Once a stator slot is wound, something must close it, so that no wire can reach the rotor or touch the teeth.

Seen from the shaft's axis:
- The slot's neck is at radius 60.8. Below it lies an open mouth 2.6 mm wide, and the rotor turns at 58.3.
- A 0.25 mm insulating liner covers the slot's sides up to the neck and leaves 4.5 mm between its faces there, opening by 5° on each side. It is 82 mm long; the iron is 76.
- Copper should be able to start by radius 61.5.

The piece is pushed in from the end of the slot. It faces a switched 600 V link, wires that press toward the mouth, and class F temperatures with a resin bake at 150 °C. The need is 216,000 a year.

A flat strip would close the mouth but leave a seam at each edge of the liner, where a wire lies close to bare iron. A channel closes both seams: its legs lie inside the liner and lap it by 3.5 mm.

The material is PET laminate of class F, 0.5 mm thick. The web is 4.5 mm wide over its bends, so it cannot slip through the 2.6 mm mouth. It ends at radius 61.3, so the copper starts where it should. Legs splayed by 5° follow the slot's sides, and rounded bends keep sharp edges off the wires.

The section is the same all along, so the piece is cut to length from hot-formed channel. At 82 mm it is as long as the liner and covers the cuffs too. Resin fixes it in the bake.

The part in FreeCAD (millimetres):

```python
"""Slot wedge."""

from math import cos, radians, sin

import FreeCAD as App
import Part
from FreeCAD import Vector

STACK_LENGTH = 80
SHEET, END_SHEETS = 0.5, 4
STATOR_SHEETS = round(STACK_LENGTH / SHEET) - 2 * END_SHEETS
IRON_LENGTH = STATOR_SHEETS * SHEET
SLOTS = 36
TOOTH = 5.6
SLOT_NECK_R = 60.8
SLOT_PITCH = 360 / SLOTS
LINER_T, LINER_CUFF = 0.25, 3
LINER_LENGTH = IRON_LENGTH + 2 * LINER_CUFF
CAP_T, CAP_LAP, CAP_BEND = 0.5, 3.5, 0.4  # the wedge is a channel whose legs lap the liner


def slot_half(r, inset=0):
    """Half the slot's width at r, between parallel teeth."""
    half = radians(SLOT_PITCH / 2)
    return (r * sin(half) - TOOTH / 2 - inset) / cos(half)


def cap_outline(r):
    """A channel across the slot at r; its legs lie in the liner and point to the slot's bottom."""
    tip, inside = r + CAP_LAP, LINER_T + CAP_T
    half = [(r, slot_half(r, LINER_T)), (tip, slot_half(tip, LINER_T)), (tip, slot_half(tip, inside)), (r + CAP_T, slot_half(r + CAP_T, inside))]
    points = [Vector(x, y, -LINER_CUFF) for x, y in half + [(x, -y) for x, y in half[::-1]]]
    return Part.Face(Part.makePolygon(points + points[:1]))


wedge = cap_outline(SLOT_NECK_R).extrude(Vector(0, 0, LINER_LENGTH))

# the bends, outside and inside
for x, radius in ((SLOT_NECK_R, CAP_BEND + CAP_T), (SLOT_NECK_R + CAP_T, CAP_BEND)):
    bend = [e for e in wedge.Edges if abs(e.Length - LINER_LENGTH) < 1e-4 and abs(e.CenterOfMass.x - x) < 1e-4]
    wedge = wedge.makeFillet(radius, bend)

result = wedge
Part.show(result)
```
